Two steel link plates, 4.76 mm thick, drive each jaw of a robot's gripper and must swing together about one fixed pin of 7.95 mm. This part is their common hub. The plates have 11 mm holes, and their inner faces must stand 57.4 mm apart, as a jaw runs between them at their other end. The pin is held in two outer plates with 68 mm between them. The swing is 58°, slow and without regular greasing, under at most 5 kN across the axis. Twenty hubs a year.

The hub has to join the plates and be their bearing too, so it is phosphor bronze and runs directly on the pin. Its 8 mm bore is 66.9 mm long and bears 5,000 / (8 × 66.9) = 9 MPa on average, low enough for slow swinging with little grease.

The middle is 14 mm in diameter and 57.4 mm long; its shoulders set the plates' distance. The ends are turned to 11.04 mm, a press fit of 0.04 mm in the plates' holes, and finish flush with them. That leaves about 0.5 mm of play each side between the outer plates.

The middle keeps the surface of drawn 14 mm bar. Only the bore is reamed and a journal turned on each end.

CAD program (CadQuery, mm):

```python
"""Link spacer. The hub of two inner links, which are pressed on against its shoulders."""

import cadquery as cq

PLATE_5 = 4.76
LEAD_IN = 0.5
TIGHT = 0.04
LINK_IN = 28.7
LINK_SPACER_D = 14
LINK_HUB = 11

hub = (
    cq.Workplane("XY")
    .cylinder(2 * (LINK_IN + PLATE_5), (LINK_HUB + TIGHT) / 2)
    .edges("%CIRCLE")
    .chamfer(0.3)
)

result = (
    cq.Workplane("XY")
    .cylinder(2 * LINK_IN, LINK_SPACER_D / 2)
    .edges("%CIRCLE")
    .chamfer(0.3)
    .union(hub)
    .faces(">Z")
    .workplane(origin=(0, 0, 0))
    .hole(8)
    .edges(cq.selectors.RadiusNthSelector(0))
    .chamfer(LEAD_IN)
)
```
